- The job: close the front of a two-wheel teaching robot, carry 0.2 kg of push-in add-ons, and catch the robot on a ball when it nods forward.
- All sizes in mm from the centre of the body's front face at floor level: x forward, y left, z up.
- It lowers over two dovetail rails at y ±26: 8 wide at the face, 12 at the tip, 3.5 proud, z 17.5–44.6. Their lowest 4.5 is 0.1 fuller a side, and tapers to these sizes over the next 2.
- It rests on the body's deck at z 45, where 48 behind the face is free.
- A sprung nose on the face holds it down: y 5.5–9.5, 1.2 proud, underside z 21.6.
- The 25.4 ball, centred in its seat, is 4 above the floor, so that 3 mm mat edges pass below. Nothing may reach past x 60.
- A hand presses 50 N on top; a hand on the deck sends 23 N up through the ball.
- Indoors; 50 a year.

A hand's push and a ball's reaction both act well ahead of the joint, so I keep the module short: 17.7 mm, plus a lug with the ball 33.2 mm out. Its front ends at 48.5 mm.

A 2.5 mm top plate reaches 10 mm back over the deck and takes downward load. Below z 22.6 only the ball's lug and a 5.7 mm step continue down. The step lets the dovetail sockets run to full height and leaves about 2 mm behind them.

Add-ons push into a round-bottomed channel 90 mm long, 5 mm wide and 5 mm deep.

The ball snaps past a spring finger 32 mm long, which closes 1.4 mm under it. The rest of the skirt ends 9.2 mm above the floor and takes knocks. A 10 mm hole from above lets a pencil push the ball out.

At full load the gap under the ball depends on a counterweight. The channel is 90 mm ahead of the axle, so to hold back 0.2 kg there the 430 g robot would need its centre of mass 42 mm behind the axle. It lies nearer, so without a counterweight the robot tips onto the ball, and a 3 mm mat edge meets the ball instead of passing below. I therefore ask the rear module's designer for a counterweight of 0.23 kg, to go on with the full load: a steel bar 94 x 15 x 21 mm, on a foot that pushes into that module's cross channel, 81 mm behind the axle. Its 0.23 x 81 = 18.6 kg mm outweighs the load's 0.2 x 90 = 18.0 kg mm, so the robot stays back on its rear ball, as it does unladen, and the front ball keeps its 4 mm. This module needs no change for it.

Filament-printed PETG needs no tooling. With the top face on the bed, the ball socket opens upward.

CAD program (CadQuery, mm):

```python
"""Front module."""

import math
import cadquery as cq

SLIDE = 0.2  # clearance a side in printed slides
LEAD = 0.5  # lead-in chamfers
BODY_W = 100
BODY_Z, DECK_Z = 17.5, 45
DOVETAIL_Y, DOVETAIL_ROOT, DOVETAIL_TIP, DOVETAIL_DEEP = 26, 8, 12, 3.5
SEAT_H, SEAT_TAPER, SEAT_PLAY = 4.5, 2, 0.1  # the rail's foot and the socket's head close to a push fit over the last of the slide, so that a module hardly rocks
LEAF_Y = (-10.3, 9.5)
DETENT_Z, DETENT_W, DETENT_H = 21.6, 4, 1.2
DETENT_ROOM = 0.5  # in the notch under the nose, as both ledges are printed as overhangs
TOP_Z = 47.5
OVERLAP = 10
EDGE_R = 2.2
EDGE_CUT = 0.2  # the top face cuts the rounded edges short, as it lies on the printer's bed
CHANNEL_W, CHANNEL_DEEP = 5, 5
FRONT_L, FRONT_Z, FRONT_STEP = 17.7, 22.6, 5.7
FRONT_CHANNEL_X, FRONT_CHANNEL_L = 11.9, 90
LUG_D, LUG_HOLE, LUG_OUT = 30.6, 10, 15.5
SKIRT_Z = 9.2
ARCH_W, ARCH_Z = 14, 25.7
FINGER_W, FINGER_L, SLIT_W = 11, 32, 0.9  # a spring finger at the lug's end keeps the ball in, and the rest of the skirt takes knocks
FINGER_OVER, LIP_H = 1.4, 0.8  # its lip closes so far under the ball
SEAT_D = 20  # the arch leaves this much of the seat whole
BALL_D = 25.4
FRONT_BALL_Z = BALL_D / 2 + 4


def block(x, y, z):
    """A box between two values on each axis."""
    return cq.Workplane().box(x[1] - x[0], y[1] - y[0], z[1] - z[0], centered=False).translate((x[0], y[0], z[0]))


def both(width):
    """The two ends of a width that is centred on zero."""
    return -width / 2, width / 2


def dovetail(y, z, grow=0):
    """The section of an end rail at height z, grown for its socket or shrunk for its lead-in."""
    flare = (DOVETAIL_TIP - DOVETAIL_ROOT) / 2 / DOVETAIL_DEEP
    root, deep = DOVETAIL_ROOT / 2 + grow * math.hypot(1, flare), DOVETAIL_DEEP + grow
    tip = root + flare * deep
    return cq.Wire.makePolygon([(0, y - root, z), (deep, y - tip, z), (deep, y + tip, z), (0, y + root, z)], close=True)


def detent(grow=0, room=0):
    """The catch's nose, with a 20 degree ramp on top and a square ledge underneath; grown, it is the module's notch."""
    out, low = DETENT_H + grow, DETENT_Z - room
    return (
        cq.Workplane("XZ", origin=(0, LEAF_Y[1] + 2 * grow, 0))
        .polyline([(0, low), (out, low), (out, DETENT_Z + 1 + grow), (0, DETENT_Z + 1 + grow + out / math.tan(math.radians(20)))])
        .close()
        .extrude(DETENT_W + 4 * grow)
    )


def channel(length):
    """A round-bottomed add-on channel along y, centred on the origin and open at the modules' top."""
    return cq.Workplane("XZ").center(0, TOP_Z).slot2D(2 * CHANNEL_DEEP, CHANNEL_W, 90).extrude(length / 2, both=True)


def end_module(shell, length, bottom, ball_z):
    """Gives a module's shell its top plate, dovetail sockets, catch notch and ball caster."""
    bore, skin, throat = BALL_D / 2 + SLIDE, LUG_D / 2, BALL_D / 2 - FINGER_OVER
    lip = ball_z - math.sqrt(bore**2 - throat**2)
    tip, root = min(lip - LIP_H, SKIRT_Z), lip + FINGER_L
    ball = length + LUG_OUT

    socket = (
        cq.Workplane("XZ")
        .moveTo(0, 0)
        .lineTo(bore + LEAD, 0)
        .lineTo(bore + LEAD, SKIRT_Z)
        .lineTo(bore, SKIRT_Z + LEAD)  # lead-in
        .lineTo(bore, ball_z)
        .threePointArc(
            (bore * math.cos(math.radians(30)), ball_z + bore * math.sin(math.radians(30))),
            (LUG_HOLE / 2, ball_z + math.sqrt(bore**2 - (LUG_HOLE / 2) ** 2)),
        )
        .lineTo(LUG_HOLE / 2, 2 * TOP_Z)
        .lineTo(0, 2 * TOP_Z)
        .close()
        .revolve(360, (0, 0, 0), (0, 1, 0))
        .union(block((throat - SLIT_W, LUG_D), both(FINGER_W + 2 * SLIT_W), (SKIRT_Z, root)))  # room round the finger
    )

    finger = (  # long, as it bends across its layers
        cq.Workplane("XZ")
        .polyline([(throat, root), (LUG_D, root), (LUG_D, tip), (throat + LEAD, tip), (throat, tip + LEAD)])
        .close()
        .extrude(FINGER_W / 2, both=True)
        .intersect(cq.Workplane().circle(skin).extrude(TOP_Z))
        .cut(cq.Workplane().sphere(bore).translate((0, 0, ball_z)))
    )

    seat = cq.Workplane(origin=(ball, 0, 0)).circle(SEAT_D / 2).extrude(TOP_Z, both=True)
    arch = (
        cq.Workplane("XZ")
        .center(ball, 0)
        .slot2D(2 * ARCH_Z, ARCH_W, 90)
        .extrude(LUG_D, both=True)
        .cut(seat)
    )

    module = (
        shell.cut(block((-OVERLAP, 2 * length), both(2 * BODY_W), (TOP_Z, 2 * TOP_Z)))
        .union(block((-OVERLAP, SLIDE), both(BODY_W), (DECK_Z, TOP_Z)))
        .union(block((length - EDGE_R, ball), both(LUG_D), (bottom, TOP_Z)))
        .union(cq.Workplane(origin=(ball, 0, SKIRT_Z)).circle(LUG_D / 2).extrude(TOP_Z - SKIRT_Z))
        .cut(socket.translate((ball, 0, 0)))
        .union(finger.translate((ball, 0, 0)))
        .cut(arch)
    )
    for y in (DOVETAIL_Y, -DOVETAIL_Y):
        sections = ((BODY_Z, SLIDE + LEAD), (BODY_Z + 1, SLIDE), (DECK_Z - SEAT_H - SEAT_TAPER, SLIDE), (DECK_Z - SEAT_H, SEAT_PLAY), (DECK_Z, SEAT_PLAY))
        module = module.cut(cq.Workplane(obj=cq.Solid.makeLoft([dovetail(y, z, grow) for z, grow in sections], True)))
    return module.cut(detent(SLIDE, DETENT_ROOM))


shell = (
    block((SLIDE, FRONT_L), both(BODY_W), (FRONT_Z, TOP_Z + EDGE_CUT))
    .edges("|Y and >X")
    .fillet(EDGE_R)
    .union(block((SLIDE, FRONT_STEP), both(BODY_W), (BODY_Z, FRONT_Z)))
    .cut(channel(FRONT_CHANNEL_L).translate((FRONT_CHANNEL_X, 0, 0)))
)

result = end_module(shell, FRONT_L, FRONT_Z, FRONT_BALL_Z)
```
